- Sits hidden in the middle of a robot's joint axle. It ties two forked knuckles together and keeps their cross pins parallel.
- Datum: middle of the axle.
- Around it: a steel sleeve with a 14 mm bore, 58 mm long, which takes the bending. Retaining compound between core and sleeve keeps the sleeve from wandering.
- At each end: a knuckle's round journal, with a flat end face 9 mm from the datum and an M5 screw down its centre. The screw's tip stops 2.5 mm from the datum.
- The knuckles' end faces can be drilled up to 5 mm deep, off centre, to suit whatever sets their angle.
- Load: each screw pulls with up to 8 kN.
- Need: 360 a year.

Two jobs share a 14 mm bore: a thread for both screws, and something that fixes the angle between two knuckles.

The core is a plain cylinder, 13.96 mm across and 18 mm long, so each journal seats on its end face. One M5 thread runs right through. Each screw enters 6.5 mm, and their tips stay 5 mm apart. The thread's root fills about seven eighths of the cylinder of π x 5 x 6.5 mm, so a pull of 8 kN gives about 90 MPa in shear, which suits 42CrMo4.

For the angle, a single 2.5 mm dowel hole is reamed right through, 4.9 mm off centre. One straight pin then enters both knuckles, so no error can arise between two separately drilled holes. The hole keeps 1.1 mm to the thread and 0.8 mm to the rim; a thicker pin would thin both.

It is turned from bar and parted off, with 0.3 mm chamfers to enter the sleeve. Its 0.04 mm of play in the bore is room for the compound.

The model, in CadQuery:

```python
"""Axle core."""

import cadquery as cq

SLIP = 0.02  # play of a located fit, off the shaft
TIGHT = 0.01
AXLE_BEARING = (14, 20, 12)
AXLE_WEB = 9
AXLE_PIN, AXLE_PIN_R = (2.5, 24), 4.9  # it sets the pins of both knuckles parallel
CORE_D = AXLE_BEARING[0] - 2 * SLIP

core = (
    cq.Workplane("XY")
    .circle(CORE_D / 2)
    .extrude(AXLE_WEB, both=True)
    .faces("|Z")
    .edges()
    .chamfer(0.3)
    .faces(">Z")
    .workplane(origin=(0, 0, 0))
    .hole(5)  # M5
    .faces(">Z")
    .workplane(origin=(0, 0, 0))
    .pushPoints([(0, -AXLE_PIN_R)])
    .hole(AXLE_PIN[0] - TIGHT)
)

result = core
```
